- Covers each end of a motor's armature core, so that the coils don't rub through on its steel edges.
- Datum: the core's end face and axis.
- Core: 84.8 across, 21 slots from radius 24 outward, with parallel teeth 3.8 wide. The slots are skewed by 17.1° over 120 mm. Aramid paper 0.25 thick lines them and stands 2 mm out of the core at each end. Wedges close them, held by the steel tooth tips.
- Shaft: a 32 mm collar touches the core at one end; at the other the shaft is 25. One shape must serve both ends.
- Coils leave the slots straight and bend 2.5 mm from the core.
- Up to 175 V; winding at about 130 °C; 2,000 rpm.
- Varnished together with the core.
- 12,000 a year.

Heat and voltage call for a class F sheet. GPO-3 glass laminate stays stiff at 130 °C and bonds with the varnish. Glass blunts punches, and 12,000 flat pieces are soon milled in stacks with a 1.5 mm cutter, so no die is made. A laser would char the edges, and char conducts.

At 1 mm thick it leaves room for the coils' straight ends. Over that 1 mm the skew shifts a slot's side by about 0.1 mm at the rim. Each slot is therefore 0.05 mm wider on both sides than the steel's, so no edge stands in the wires' way. That leaves the steel's own edge bare inside the slot; the paper liner, which runs out past the disc, keeps the wires off it.

The slots are open at the top: the steel tips hold the wedges, and thin tips of laminate would only break. The slot's root has 0.8 mm corners. A 33 mm bore clears the 32 mm collar, so the collar bears on steel, and the same disc fits the other end.

CAD program (CadQuery, mm):

```python
"""End insulator."""

import math
import cadquery as cq

CORE_D = 84.8
SLOTS = 21
TOOTH = 3.8
SLOT_ROOT = 24
SLOT_ANGLE = 360 / SLOTS
INSULATOR_T = 1
INSULATOR_BORE = 33


def cos(angle):
    return math.cos(math.radians(angle))


def tan(angle):
    return math.tan(math.radians(angle))


def mirrored(half):
    """The corners of a figure that is symmetric about X, from those of its upper half."""
    return [*half, *[(x, -y) for x, y in reversed(half)]]


def slot_side(x, inset=0):
    """Half the width of a slot between parallel teeth, x from the axis."""
    return x * tan(SLOT_ANGLE / 2) - (TOOTH / 2 + inset) / cos(SLOT_ANGLE / 2)


def insulator_corners():
    """An end insulator's slot is open at the top, and a little wider for the skew."""
    return mirrored([(SLOT_ROOT, slot_side(SLOT_ROOT, -0.05)), (CORE_D / 2 + 1, slot_side(CORE_D / 2 + 1, -0.05))])


slot = (
    cq.Workplane("XY")
    .polyline(insulator_corners())
    .close()
    .extrude(INSULATOR_T)
    .edges("|Z and <X")
    .fillet(0.8)
)

slots = (
    cq.Workplane("XY")
    .polarArray(0, 0, 360, SLOTS)
    .eachpoint(lambda loc: slot.val().moved(loc))
)

insulator = (
    cq.Workplane("XY")
    .circle(CORE_D / 2)
    .circle(INSULATOR_BORE / 2)
    .extrude(INSULATOR_T)
    .cut(slots)
)

result = insulator
```
